The thumb works a pipette by a knob on top, which both plunges and dials the volume. This part joins the knob to the plunger rod.

- Datum: the knob's underside at rest, on the plunger's axis.
- Knob: a hexagonal socket, 7.08 mm across flats and 5 mm deep, then a 1.2 mm floor with an M2.5 nut on it.
- Rod: a 3.5 mm hexagon that ends in a shoulder 3.5 mm above the datum. Its M2.5 stud runs on to the nut.
- Handle: an 11.44 mm hole, 19.5 to 21.7 mm below the datum. It must stay filled over the whole 19 mm of travel.
- A return spring, 5.4 mm outside, surrounds the rod and pushes up 1.5 mm below the datum.
- Loads: 45 N from the thumb, 60 N mm from dialling.
- It slides dry in a plastic handle and is wiped with 70% ethanol.
- Make 20,000 a year.

Knob, rod and spring all meet in this part, and it slides in the handle's roof. Acetal runs dry against plastic and stands ethanol, and one moulding forms both hexagons.

It is a tube 11.2 mm across at its lower end, with 1.5 mm walls. In the handle's hole it has 0.2 to 0.4 mm at each side. The 8.2 mm bore, 7.6 mm at its top, gives the return spring room. The tube is 30 mm long, so at rest it still reaches 8.3 mm below the handle's roof and the hole stays filled.

Torque passes through two hexagons. A 7.05 mm one on top fits the knob, and a 3.62 mm socket inside takes the rod.

The socket ends 1.5 mm below the top. The nut clamps this web and the knob's floor on the rod's shoulder, so nothing can rattle. The thumb's push crosses the web on about 4.9 mm²: 45 / 4.9 = 9 MPa, which is low for acetal.

The part in CadQuery (millimetres):

```python
"""Stem. Z = 0 is the tube's lower end; the datum, the knob's underside, is at Z = 30."""

from math import cos, radians, tan
import cadquery as cq

DRAFT = 0.6
stem_d = 11.2
stem_len = 30
stem_wall = 1.5
stem_hex = 7
stem_hex_h = 5
rod_hex = 3.5
rod_thread = 2.5


def lean(height):
    """What the draft adds to a diameter over this height."""
    return 2 * height * tan(radians(DRAFT))


def revolved(*corners):
    """Revolves an outline of (diameter, height) corners about Z."""
    outline = [(d / 2, z) for d, z in corners]
    return cq.Workplane("XZ").polyline(outline).close().revolve(360, (0, 0, 0), (0, 1, 0))


def hexagon(flats, z):
    return (
        cq.Workplane("XY", origin=(0, 0, z))
        .polygon(6, flats / cos(radians(30)))
        .extrude(stem_hex_h, taper=DRAFT)
    )


bore, floor = stem_d - 2 * stem_wall, stem_len - stem_wall
result = (
    revolved((bore, 0), (stem_d, 0), (stem_d - lean(stem_len), stem_len), (0, stem_len), (0, floor), (bore - lean(floor), floor))
    .union(hexagon(stem_hex + 0.05, stem_len))
    .cut(hexagon(rod_hex + 0.12, floor))
    .faces(">Z")
    .workplane(origin=(0, 0, 0))
    .hole(rod_thread + 0.2)
)
```
